Wiping the floor behind a robot vacuum is the job of a washable cloth under a floating plate at the tail. From the robot's centre, the plate is a segment of a 170 mm radius circle, cut straight across 88 mm behind the centre and at 135 mm to either side, and its underside rides 5 mm above the floor, give or take 1.5 mm. Hook-and-loop tape holds the cloth to this underside, so that it peels off for washing. Seven 2 mm holes, 30 mm apart in a line 104 mm behind the centre, drip water onto the cloth, and two cushions press it down with about 6 N. The robot's body has a radius of 175 mm, which the cloth must not pass, and ahead of it the floor is free up to 65 mm behind the centre. One cloth ships with each of 50,000 robots a year.

The cloth has to spread drips from seven small holes over its whole width and touch the floor softly. Microfibre felt, 5 mm thick, wicks the water sideways and fills the space under the plate.

Its outline follows the plate and reaches 3 mm past it on every side. The hard edge then never touches skirting or furniture, and at 173 mm radius the cloth still stays inside the body's circle.

That makes it 276 mm wide and 88 mm deep, about 186 cm² in area. Under 6 N the pressure is only some 320 Pa. That suits light wiping and adds little drag for the wheels.

The shape is flat, without holes or seams, so a steel-rule die cuts it from the roll in one stroke.

The part in build123d (millimetres):

```python
"""Mop cloth."""

import math
from build123d import *

DRAFT = 0.6
MOP_R = 170
MOP_FRONT = -88
CLOTH_T = 5
FAR = 200


def rect(x0, x1, y0, y1, r=0):
    with BuildSketch() as sketch:
        with Locations(((x0 + x1) / 2, (y0 + y1) / 2)):
            RectangleRounded(abs(x1 - x0), abs(y1 - y0), r) if r else Rectangle(abs(x1 - x0), abs(y1 - y0))
    return sketch.sketch


def discs(points, d, bore=0):
    with BuildSketch() as sketch:
        with Locations(*points):
            Circle(d / 2)
            if bore:
                Circle(bore / 2, mode=Mode.SUBTRACT)
    return sketch.sketch


def disc(d, at=(0, 0), bore=0):
    return discs([at], d, bore)


def prisms(sketch, z0, z1, draft=DRAFT, plane=Plane.XY):
    """The sketch at z0, extruded to z1 and narrowing by its draft."""
    solids, way = [], math.copysign(1, z1 - z0)
    for face in sketch.faces():
        solid = Solid.extrude(Pos(0, 0, z0) * face, (0, 0, z1 - z0))
        if draft:
            sides = [f for f in solid.faces() if abs(f.normal_at().Z) < 0.5]
            solid = solid.draft(sides, Plane((0, 0, z0), z_dir=(0, 0, way)), draft)
        solids.append(plane.location * solid)
    return solids


def pad(sketch, z0, z1, draft=DRAFT, plane=Plane.XY):
    add(prisms(sketch, z0, z1, draft, plane))


def mop_plan(grow=0):
    return disc(2 * (MOP_R + grow)) & rect(-FAR, FAR, -FAR, MOP_FRONT + grow)


with BuildPart() as cloth:
    pad(mop_plan(3) & rect(-138, 138, -FAR, FAR), 0, CLOTH_T, 0)

result = cloth.part
```
